- Separates the two stages of a vacuum pump and passes gas, oil and ballast air between them.
- Positions are (side, height) from the shaft axis, in mm.
- First stator: gas outlet 10 mm at (−18, 22), air duct 4 mm at (−33, 13), M6 threads at (±30, −35) and (±30, 29) for screws from the far end.
- Second stator: bore 60 mm centred at (0, −5), gas inlet 10 mm at (20, 20), oil feed 2 mm at (−20, 24), M4 screws at (±33, −23).
- Bushes, 26 mm outside: 13 mm long for the first rotor (214 N), 9 mm for the second (60 N). Both need oil.
- A check poppet 11 mm long, head 5.5 mm, stem 2.5 mm, closes the air duct and lifts 1 mm. A spring round its stem, 4.5 mm outside and 10 mm long when shut, pushes it from the plate. A 1.5 mm jet must meter its air into the second stage during compression.
- An oil trough on both stators, from −19 to 24 sideways and down to height 32, must continue across.
- Vacuum inside, hot oil outside; 3,000 pieces yearly.

The gas leaves the first stage on one side of the shaft and enters the second on the other. A 10.3 mm cross hole joins the two passages. It is drilled from one side, and its mouth has an M12 thread for a plug.

The same hole feeds the bearings. It lies 17.5 mm above the axis and cuts 0.65 mm into the 26 mm bush seat, just over a 2 mm gap between the bushes. Oil arriving with the gas collects there. Bushes, gap and 0.5 mm of sinking at each face make the plate 25 mm thick.

The check poppet has a 6.5 mm bore, 12 mm deep, so its 11 mm length leaves the 1 mm lift. The jet sits 2 mm off centre, or the stem would cover it when open. A shallow groove takes the air on to the edge of the second bore.

Cast iron, sand cast, gives both rotors a ground face to run against, and the holes are simple drilling.

The part in build123d (millimetres):

```python
"""Middle plate. A plugged cross hole leads the gas on. The oil loses its air there, and a pool of it feeds both bushes and the first stage."""

from math import radians, tan
from build123d import *

PITCH = {4: 0.7, 5: 0.8, 6: 1, 8: 1.25, 10: 1, 12: 1.75, 20: 1.5, 48: 2}
CLEAR = {4: 4.5, 5: 5.5, 6: 6.6, 8: 9}
M4_DEEP = 10
DUCT_PLUG_DEEP = 14
OFFSET = 5
FIRST_L = 80
MIDDLE_T = 25
STACK_W = 80
STACK_TOP = 37
STACK_BOTTOM = -43
STACK = (STACK_W, STACK_TOP, STACK_BOTTOM)
STACK_SCREWS = [(y, z) for z in (-35, 29) for y in (-30, 30)]
SECOND_SCREWS = [(-33, -23), (33, -23)]
FIRST_OUT = (-18, 22)
SECOND_IN = (20, 20)
TRANSFER_D = 10
CROSS_Z, CROSS_THREAD = 17.5, 12
BALLAST = (-33, 13)
CHECK_BORE = 6.5
CHECK_DEEP = 12
JET, JET_D, JET_MOUTH = (-31, 13), 1.5, (-24, 13)
REED_SEAT = 32
TROUGH_Y = (-19, 24)
TROUGH_R = 8
BUSH_D = 26
LONG_BUSH = 13
SHORT_BUSH = 9
POOL_X = (SHORT_BUSH - LONG_BUSH) / 2  # the gap between the two middle bushes
OIL_OUT = (-20, 24)
OIL_OUT_D = 2


def rear(x):
    """A face that looks toward the first stator, which lies at +x; its sketch axes are y and z."""
    return Plane.YZ.offset(x)


def bore(start, way, d, depth, mode=Mode.SUBTRACT):
    with Locations(Plane(origin=start, z_dir=way)):
        Cylinder(d / 2, depth, align=(Align.CENTER, Align.CENTER, Align.MIN), mode=mode)


def holes(x, spots, d, depth):
    """Holes along the shaft, from x to x + depth."""
    for y, z in spots:
        bore((x, y, z), (depth, 0, 0), d, abs(depth))


def tapped(start, way, d, depth):
    """A thread, with its core drilled two pitches further."""
    bore(start, way, d, depth)
    bore(start, way, core_drill(d), depth + 2 * PITCH[d])


def groove(x, ends, width, depth):
    """A round-ended groove in a face, from x to x + depth."""
    with BuildSketch(rear(x)) as path:
        SlotArc(Edge.make_line(*ends), width)
    extrude(path.sketch, depth, dir=(1, 0, 0), mode=Mode.SUBTRACT)


def core_drill(d):
    return round(d - PITCH[d] + 0.01, 1)


def outline(points, radius=0):
    with BuildSketch() as sketch:
        with BuildLine():
            Polyline(*points, close=True)
        make_face()
        if radius:
            fillet(sketch.vertices(), radius)
    face = sketch.face()
    return face if face.normal_at().Z > 0 else -face


def waisted(width, top, bottom, waist, radius, draft):
    """A section that is widest on its parting line."""
    lean = tan(radians(draft))
    half = [(width / 2 - lean * (waist - bottom), bottom), (width / 2, waist), (width / 2 - lean * (top - waist), top)]
    with BuildSketch() as sketch:
        add(outline(half + [(-y, z) for y, z in reversed(half)]))
        fillet([v for v in sketch.vertices() if abs(v.Y - waist) > 1], radius)
    return sketch.sketch


def stack_section(size=STACK):
    return waisted(*size, -OFFSET, 5, 1)


def stack_piece(length, size=STACK):
    with BuildPart() as piece:
        extrude(rear(0) * stack_section(size), length / 2, both=True)
    return piece.part


def trough(floor, end):
    with BuildSketch(Plane.XY.offset(floor)) as plan:
        with Locations((end, TROUGH_Y[0])):
            RectangleRounded(FIRST_L, TROUGH_Y[1] - TROUGH_Y[0], TROUGH_R, align=(Align.MAX, Align.MIN))
    extrude(plan.sketch, STACK_TOP - floor, mode=Mode.SUBTRACT)


FIRST_OUT_DEEP, SECOND_IN_DEEP = [MIDDLE_T / 2 + way * POOL_X + 3 for way in (-1, 1)]

face, mouth = MIDDLE_T / 2, (POOL_X, STACK_W / 2, CROSS_Z)
with BuildPart() as piece:
    add(stack_piece(MIDDLE_T))
    trough(REED_SEAT - 1, MIDDLE_T)
    holes(-face, [(0, 0)], BUSH_D, MIDDLE_T)
    holes(-face, STACK_SCREWS, CLEAR[6], MIDDLE_T)
    for spot in SECOND_SCREWS:
        tapped((-face, *spot), (1, 0, 0), 4, M4_DEEP)
    holes(face, [FIRST_OUT], TRANSFER_D, -FIRST_OUT_DEEP)
    holes(-face, [SECOND_IN], TRANSFER_D, SECOND_IN_DEEP)
    bore(mouth, (0, -1, 0), core_drill(CROSS_THREAD), STACK_W / 2 - FIRST_OUT[0])
    bore(mouth, (0, -1, 0), CROSS_THREAD, DUCT_PLUG_DEEP)
    holes(-face, [OIL_OUT], OIL_OUT_D + 1, MIDDLE_T - FIRST_OUT_DEEP)
    holes(face, [BALLAST], CHECK_BORE, -CHECK_DEEP)
    holes(-face, [JET], JET_D, MIDDLE_T - CHECK_DEEP)
    groove(-face, (JET, JET_MOUTH), 2 * JET_D, JET_D)

result = piece.part
```
